- Clamps the outer rings of a matched bearing pair from below, in the vacuum side of a robot drive.
- Heights from the underside of the outer rings, which are 66 across. A pair may be up to 0.25 narrower than nominal and must still be clamped.
- The boss round the bearings is 88 across, with its face at −1 and six M3 threads on a 77 circle.
- Turning parts nearby: a 54 mm spacer through the middle, a rotor web at −7.5, and the rotor's wall, 92 inside.
- Load: 110 N downward and a tilting moment of 30 N m.
- 600 a year.

The ring must press on the bearings and on nothing else. A raised rim, 62.5 to 65.9 across and 1.4 high, enters the seat and meets the outer rings, while the body stays 0.4 off the boss. A pair that is 0.25 narrow still leaves 0.15, so nothing has to be faced to suit.

Underneath there is little room. The body is 5 thick and ends 1.1 above the turning web, so the six M3 screws are countersunk. At 88 across it clears the rotor's wall by 2 mm all round.

The worst screw carries about 4 × 30 / (6 × 0.077) + 110 / 6 = 280 N, or 62 MPa on a vented M3's 4.5 mm². I turn it from 304 tube and part it off; bare stainless is clean in vacuum and needs no coating.

The model, in build123d:

```python
"""Bearing retainer, the same way up as in the robot. The underside of the outer rings is at z = 31.5."""

import math
from build123d import *

BREAK = 0.3
PILOT = 0.1
CLAMP_GAP = 0.4  # a piece that clamps a bearing pair stands this clear of every other face; a pair may be 0.25 under its width
CLEAR = {2: 2.4, 3: 3.4, 4: 4.5, 5: 5.5, 6: 6.6}
FLAT_HEAD = 2.24  # ISO 10642: head over thread diameter


def polar(radius, angles, centre=(0, 0)):
    return [(centre[0] + radius * math.cos(math.radians(a)), centre[1] + radius * math.sin(math.radians(a))) for a in angles]


def ring(radius, count, start=0, centre=(0, 0)):
    return polar(radius, [start + k * 360 / count for k in range(count)], centre)


MAIN_BEARING = JOURNAL_D, BEARING_D, BEARING_W = 50, 66, 8
BEARING_Z = 31.5
OUTER_LAND_D = 62.5
BOSS_D, BOSS_Z, RETAINER_T = 88, 30.5, 5
RETAINER_SPOTS = ring(38.5, 6)


def outline(points):
    """A turned profile, given as (diameter, z) or (diameter, z, chamfer), as (radius, z) with the chamfers cut."""
    corners, out = [Vector(p[0] / 2, p[1]) for p in points], []
    for k, (p, corner) in enumerate(zip(points, corners)):
        sides = (corners[k - 1], corners[(k + 1) % len(corners)])
        out += [corner + (side - corner).normalized() * p[2] for side in sides] if len(p) > 2 else [corner]
    return [(v.X, v.Y) for v in out]


def section(points):
    return Face(Wire.make_polygon([(r, 0, z) for r, z in outline(points)]))


def upward(z, spots=((0, 0),)):
    return Locations(*[Location((x, y, z), (180, 0, 0)) for x, y in spots])


class RoundCut(BasePartObject):
    """A hole along -z, by the (diameter, z) of its wall."""

    def __init__(self, wall):
        ends = [(0, wall[-1][1])] * (wall[-1][0] > 0) + [(0, wall[0][1])]
        super().__init__(Solid.revolve(section(wall + ends), 360, Axis.Z), mode=Mode.SUBTRACT)


class Countersink(RoundCut):
    def __init__(self, d, through, sunk=0.0):
        mouth = FLAT_HEAD * d + 2 * sunk
        super().__init__([(mouth, 0), (CLEAR[d], -(mouth - CLEAR[d]) / 2), (CLEAR[d], -through)])


RETAINER_TOP = BOSS_Z - CLAMP_GAP
RETAINER_Z = RETAINER_TOP - RETAINER_T
BEARING_RETAINER = [(OUTER_LAND_D, RETAINER_Z, BREAK), (BOSS_D, RETAINER_Z, BREAK), (BOSS_D, RETAINER_TOP, BREAK), (BEARING_D - PILOT, RETAINER_TOP),
                    (BEARING_D - PILOT, BEARING_Z, BREAK), (OUTER_LAND_D, BEARING_Z)]

with BuildPart() as retainer:
    revolve(section(BEARING_RETAINER), Axis.Z)
    with upward(RETAINER_Z, RETAINER_SPOTS):
        Countersink(3, RETAINER_T)

result = retainer.part
```
